We need the fixed internal gear of a planetary wheel drive, which is also a length of its outer case. Take the front joint face as z = 0, with the motor toward +z.

Three planets of 37 teeth, module 0.8, 20°, orbit at 18.8 mm radius from z = -1.85 to 8.15. The front housing has a 76 H7 register 5 mm deep, with an O-ring in its own rebate at the mouth. The motor's joint face is at z = 12.5, and its 75.97 mm spigot reaches forward to z = 8.5; a 76 × 1.5 O-ring must seal there. Four M5 screws on a 96 mm circle at 45° clamp the stack. Both neighbours have a 3.2 mm hole at (20, -38.2) for a dowel standing out 4 mm, and both are about 85 mm square.

Peak reaction is 15.5 N m, either way. Greased inside, splashed outside. Make 10,000 a year.

The orbit sets the tooth count: 37 + 2 × 18.8/0.8 = 84. Cutting the teeth straight into the case section avoids a separate ring and its press fit. That calls for steel, and 42CrMo4 is forged to a ring, turned and broached. The teeth run right through from z = -4.5 to 8.2, so the broach can pass.

Each planet puts 15.5/(3 × 0.0336) = 154 N on the teeth. Between the tooth roots at 69.2 mm and the 75.97 mm front spigot, 3.4 mm of wall remains.

The rear register is 76 mm, with an O-ring rebate 1.15 mm deep. The register's floor stays 0.3 mm clear of the motor's spigot, so the joint faces meet first. One through hole of 2.98 mm grips both dowels, and the screws have 5.5 mm holes. The outside is painted against rust.

The model, in CadQuery:

```python
"""Ring gear section. The motor lies toward +z, and the front joint face, the brief's z = 0, is at z = 27.5 here."""

import math
import cadquery as cq

SEAM = 27.5
MOTOR_FACE = 40
SIDE = 85
CORNER = 10.5
EDGE = 0.5  # chamfers and lead-ins
BOLT_CIRCLE = 96  # four M5 screws
CASE_CLEAR = 5.5
REGISTER = 76  # spigots of both gear case joints
SPIGOT_PLAY = 0.03
PIN_GRIP = 0.02
REBATE, REBATE_DEPTH, REBATE_EDGE = 80, 1.15, 0.2  # O-ring seat round the motor's spigot
DOWEL = 3
DOWEL_AT = (20, -38.2)
MODULE, PRESSURE_ANGLE, BACKLASH, RING_BACKLASH = 0.8, 20, 0.04, 0.08
RING_TEETH = 84
RING_TIP, RING_ROOT = 65.8, MODULE * (RING_TEETH + 2.5)
RING_FRONT, RING_REAR = 23, 35.7


def polar(radius, degrees):
    return radius * math.cos(math.radians(degrees)), radius * math.sin(math.radians(degrees))


BOLTS = [polar(BOLT_CIRCLE / 2, 45 + 90 * k) for k in range(4)]


def level(z):
    """The plane across the axis at z, facing the rear."""
    return cq.Workplane("XY", origin=(0, 0, z))


def section(*points):
    """Half section through the axis from (diameter, z) corners."""
    return cq.Workplane("XZ").polyline([(d / 2, z) for d, z in points]).close()


def flank(teeth, radius, shift=0.0, thinning=BACKLASH):
    """Half the angle that an involute tooth spans at this radius, in degrees."""
    alpha, pitch = math.radians(PRESSURE_ANGLE), MODULE * teeth / 2
    at = math.acos(min(pitch * math.cos(alpha) / radius, 1))
    thickness = MODULE * (math.pi / 2 + 2 * shift * math.tan(alpha)) - thinning
    return math.degrees(thickness / 2 / pitch + math.tan(alpha) - alpha - math.tan(at) + at)


def toothed(teeth, root, tip, plane, shift=0.0, thinning=BACKLASH):
    """A gear's outline with a tooth on +x; root and tip are diameters."""
    start = max(root / 2, MODULE * teeth / 2 * math.cos(math.radians(PRESSURE_ANGLE)))
    radii = [start + (tip / 2 - start) * share for share in (0, 0.15, 0.4, 0.7, 1)]
    halves = [flank(teeth, r, shift, thinning) for r in radii]
    step = 360 / teeth
    outline = plane.moveTo(*polar(start, -halves[0]))
    for middle in (step * k for k in range(teeth)):
        up = [polar(r, middle - half) for r, half in zip(radii, halves)]
        down = [polar(r, middle + half) for r, half in zip(radii, halves)][::-1]
        outline = (
            outline.spline(up[1:], includeCurrent=True)
            .threePointArc(polar(tip / 2, middle), down[0])
            .spline(down[1:], includeCurrent=True)
            .threePointArc(polar(root / 2, middle + step / 2), polar(start, middle + step - halves[0]))
        )
    return outline.close()


def ring_gear_bores():
    """From the rear face inward: O-ring seat and register for the motor"""
    rebate_floor = MOTOR_FACE - REBATE_DEPTH
    return [(REBATE, rebate_floor), (REGISTER + 2 * REBATE_EDGE, rebate_floor), (REGISTER, rebate_floor - REBATE_EDGE), (REGISTER, RING_REAR)]


spigot = REGISTER - SPIGOT_PLAY
ring = (
    level(SEAM)
    .rect(SIDE, SIDE)
    .extrude(MOTOR_FACE - SEAM)
    .edges("|Z")
    .fillet(CORNER)
    .faces("<Z")
    .edges()
    .chamfer(EDGE)
)
ring = ring.union(level(RING_FRONT).circle(spigot / 2).extrude(SEAM - RING_FRONT).faces("<Z").edges().chamfer(EDGE))
ring = ring.cut(
    section((0, MOTOR_FACE), (REBATE, MOTOR_FACE), *ring_gear_bores(), (0, RING_REAR)).revolve(360, (0, 0, 0), (0, 1, 0))
)
ring = ring.cut(
    toothed(RING_TEETH, RING_TIP, RING_ROOT, level(RING_FRONT), thinning=-RING_BACKLASH).extrude(RING_REAR - RING_FRONT)
)
ring = ring.cut(
    level(SEAM)
    .pushPoints(BOLTS)
    .circle(CASE_CLEAR / 2)
    .extrude(MOTOR_FACE - SEAM)
)
ring = ring.cut(level(SEAM).moveTo(*DOWEL_AT).circle((DOWEL - PIN_GRIP) / 2).extrude(MOTOR_FACE - SEAM))

result = ring
```
